Two of these bearings, one from each side, let a gripper jaw turn by up to 19 degrees on a fixed steel rivet of 3.96 mm diameter. Taking the jaw's middle plane as datum, the hub has a 5.5 mm bore and faces at 5 mm either side; a window 5.7 mm high in its middle holds a spring coil of 6 mm inside diameter, which has to stay in place before the rivet is fitted; the frame's cheeks stand at 5.95 mm either side. Each bearing carries up to 480 N when a stuck sprue is pulled at full air pressure, gets grease only at assembly, and cycles every ten seconds in plastic dust. With eight in each pair of grippers, 32,000 are needed a year.

A short, greased swing under load suits a plain bearing, so this is a flanged bush turned from phosphor bronze. Bore and spigot are turned in one chucking and so run true to each other.

The spigot is 5.52 mm, a 0.02 mm press in the hub. It is 4.9 mm long, so the two nearly meet in the middle, with 0.2 mm between them, and carry the spring coil along the whole window. The bore starts at 4.02 mm and closes to 4 mm when pressed in, which leaves 0.04 mm on the rivet. Over about 5.15 mm of bearing length, 480 N gives 23 MPa.

The flange is 8 mm across and 0.75 mm thick. It keeps the steel hub off the cheek, and the two flanges leave the jaw 0.4 mm of end float. Chamfers at both ends of the bore lead the rivet in.

The part in OpenSCAD (millimetres):

```openscad
// Collar. Two of them meet inside the jaw spring's coil, and hold it in the jaw before the rivet is in.
//
// Its flange seats on the hub's face at z = 0, 5 mm from the jaw's middle plane; the spigot points along +z toward that plane.

$fn = 96;

edge = 0.3;                     // broken edges and lead-ins
pivot_d = 4;
collar_d = 5.5;
collar_l = 4.9;                 // leaves the jaw 0.4 of end float
collar_flange_d = 8;
collar_flange_t = 0.75;
collar_press = 0.02;
collar_lead = 0.2;
collar_bore = pivot_d + collar_press;   // closes to the pivot's size as the collar is pressed in

module collar() {
    bore_r = collar_bore / 2;
    spigot_r = (collar_d + collar_press) / 2;
    flange_r = collar_flange_d / 2;

    rotate_extrude()
        polygon([
            [bore_r + edge, -collar_flange_t],
            [flange_r, -collar_flange_t],
            [flange_r, 0],
            [spigot_r, 0],
            [spigot_r, collar_l - edge],
            [spigot_r - edge, collar_l],
            [bore_r + collar_lead, collar_l],
            [bore_r, collar_l - collar_lead],
            [bore_r, -collar_flange_t + edge]
        ]);
}

collar();
```
